When staff unlock the arms of a serving robot to change the tray's height, the empty arms must not fall. This part presses on their shaft to brake it. Origin on the shaft's axis, in the middle of the part.
- Shaft: 22 mm steel, lying in a half-round aluminium bed whose face is 0.5 mm ahead of the axis.
- Two M6 × 40 screws, 19 mm above and below the axis, enter 15 mm deep threads in that face. Each presses on the part through a washer and disc spring, 2.4 mm high together, with 590 N.
- Drag needed: more than the 3.1 N·m of the empty arms.
- The left arm begins 15 mm outboard; a cover behind leaves 57 mm round the axis.
- Dry, no lubricant; a few swings a day.
- 60 a year.

The springs' force must reach the shaft and nothing else. The clamp's front face therefore stands 0.5 mm behind the axis, which leaves 1 mm to the bed's face, and its 22 mm half-round recess bears on the shaft alone.

Shaft and bed rub as well as shaft and clamp, so the drag is friction × 2 × 1,180 N × 11 mm, or 26 N·m times the friction. A value of 0.12 holds the arms. Dry steel on aluminium has about 0.4 to 0.6, so 10 to 16 N·m is likely, to be tested; if the arms then swing too stiffly by hand, the screws are turned back a little to ease the springs.

It is profiled from aluminium 6061 bar, 25 mm wide, 54 mm high and 24 mm thick. That thickness leaves the screws 12.6 mm of thread. Behind the recess 13.5 mm remains: 590 N × 19 mm on 25 × 13.5² / 6 = 759 mm³ is 15 MPa. Two 6.6 mm holes let the screws slide freely.

The part in build123d (millimetres):

```python
"""Shoulder clamp."""

from build123d import *

SIDES = (1, -1)
SHAFT_D = 22
CLAMP_GAP = 1
CLAMP_W = 25
CLAMP_H = 54
CLAMP_T = 24
CLAMP_SCREW_Z = 19
CLEAR = {3: 3.4, 4: 4.5, 5: 5.5, 6: 6.6, 8: 9}
TO_REAR = Rot(-90, 0, 0)
CLAMP_HOLES = [Pos(0, 0, side * CLAMP_SCREW_Z) for side in SIDES]


def clamp_outline():
    with BuildSketch() as outline:
        with Locations((CLAMP_GAP / 2, 0)):
            Rectangle(CLAMP_T, CLAMP_H, align=(Align.MIN, Align.CENTER))
        chamfer(outline.vertices().group_by(Axis.X)[-1], 2)
        Circle(SHAFT_D / 2, mode=Mode.SUBTRACT)
    return outline.sketch


with BuildPart() as clamp:
    extrude(Plane.YZ * clamp_outline(), amount=CLAMP_W / 2, both=True)
    with Locations(*[hole * TO_REAR for hole in CLAMP_HOLES]):
        Hole(CLEAR[6] / 2)

result = clamp.part
```
